A 28 kg camera head, its weight centred about 105 mm above its own foot, stands on a robot's sheet-metal deck, and this part carries it 27 mm above the deck and passes its load to four M6 threaded pillars under the sheet. Seen from the pan axis, the pillars are at 86 mm radius, at 27, 153, 207 and 333 degrees; the head's 160 mm flange has six M6 clearance holes on a 147 mm circle, the first at 0 degrees, and a 108 mm wide terminal pot hangs down through the middle. Behind the axis a cover sheet lies 16.5 to 18 mm above the deck with an arc of 90.5 mm radius round the part, which slides 20 mm back into place under it; 40 are built a year.

The pillars, at 86 mm radius, lie just outside the head's flange, so they can be reached from above if the head's own screws, at 73.5 mm, come from below. One solid ring takes both sets. It is turned from mild steel, drilled and powder coated; the load is small, 28 x 9.81 x 0.132 = 36 N m at the deck if the head is thrown sideways at 1 g.

- The head's six screws go up from below, with their heads sunk 12 mm into the underside. They are fitted on the bench.
- The four pillar screws go down from above, in counterbores that leave 8 mm of metal. Their heads stay just outside the 160 mm flange, so the complete head lifts off without being taken apart.
- The 120 mm bore passes the pot with 6 mm all round.
- The outside tapers from a 196 mm foot to 166 mm. The wide foot surrounds the pillar screws, and the taper clears the cover sheet's arc.

CAD program (build123d, mm):

```python
"""Plinth, about the pan axis. Z points up, and the top of the deck is at z = 468."""

import math
from functools import cache
from build123d import *

def polar(radius, angle, centre=(0, 0)):
    return (centre[0] + radius * math.cos(math.radians(angle)), centre[1] + radius * math.sin(math.radians(angle)))


def circle_of(count, diameter, first=45, centre=(0, 0)):
    return [polar(diameter / 2, first + 360 * k / count, centre) for k in range(count)]


CLEAR = {3: 3.4, 4: 4.5, 5: 5.5, 6: 6.6, 8: 9, 10: 11, 12: 13.5}
DECK_Z = 468
HEAD_Z = 495
PLINTH_FOOT = 196
PLINTH_TOP = 166
PLINTH_BORE = 120
PLINTH_BOLTS = [polar(86, a) for a in (27, 153, 207, 333)]
BASE_BOLTS = circle_of(6, 147, 0)
BASE_BOLT_SEAT = DECK_Z + 12
CENTRE = ((0, 0),)


def bevelled(corners):
    """A corner (u, v, c) becomes a chamfer of c."""
    out = []
    for before, corner, after in zip(corners[-1:] + corners[:-1], corners, corners[1:] + corners[:1]):
        here = Vector(*corner[:2])
        ends = [here + (Vector(*other[:2]) - here).normalized() * corner[2] for other in (before, after)] if len(corner) > 2 else [here]
        out += [(p.X, p.Y) for p in ends]
    return out


def turned(*corners, on=Plane.XY, mode=Mode.ADD):
    """Revolves a half section of (diameter, z) or (diameter, z, chamfer)."""
    with BuildSketch(Plane(on.origin, on.x_dir, -on.y_dir)) as section:
        Polygon(*bevelled([(c[0] / 2, *c[1:]) for c in corners]), align=None)
    revolve(section.sketch, Axis(on.origin, on.z_dir), mode=mode)


def rod(d, z0, z1, spots=CENTRE, on=Plane.XY, mode=Mode.ADD):
    with BuildSketch(on.offset(z0)) as plan:
        with Locations(*spots):
            Circle(d / 2)
    extrude(plan.sketch, z1 - z0, dir=on.z_dir, mode=mode)


def bore(d, z0, z1, spots=CENTRE, on=Plane.XY):
    rod(d, z0, z1, spots, on, Mode.SUBTRACT)


@cache
def make_plinth():
    with BuildPart() as part:
        turned((PLINTH_BORE, DECK_Z), (PLINTH_FOOT, DECK_Z), (PLINTH_FOOT, DECK_Z + 4), (PLINTH_TOP, HEAD_Z), (PLINTH_BORE, HEAD_Z, 0.5))
        bore(CLEAR[6], DECK_Z, HEAD_Z, PLINTH_BOLTS + BASE_BOLTS)
        bore(11, DECK_Z + 8, HEAD_Z, PLINTH_BOLTS)
        bore(11, DECK_Z, BASE_BOLT_SEAT, BASE_BOLTS)
    return part.part


result = make_plinth()
```
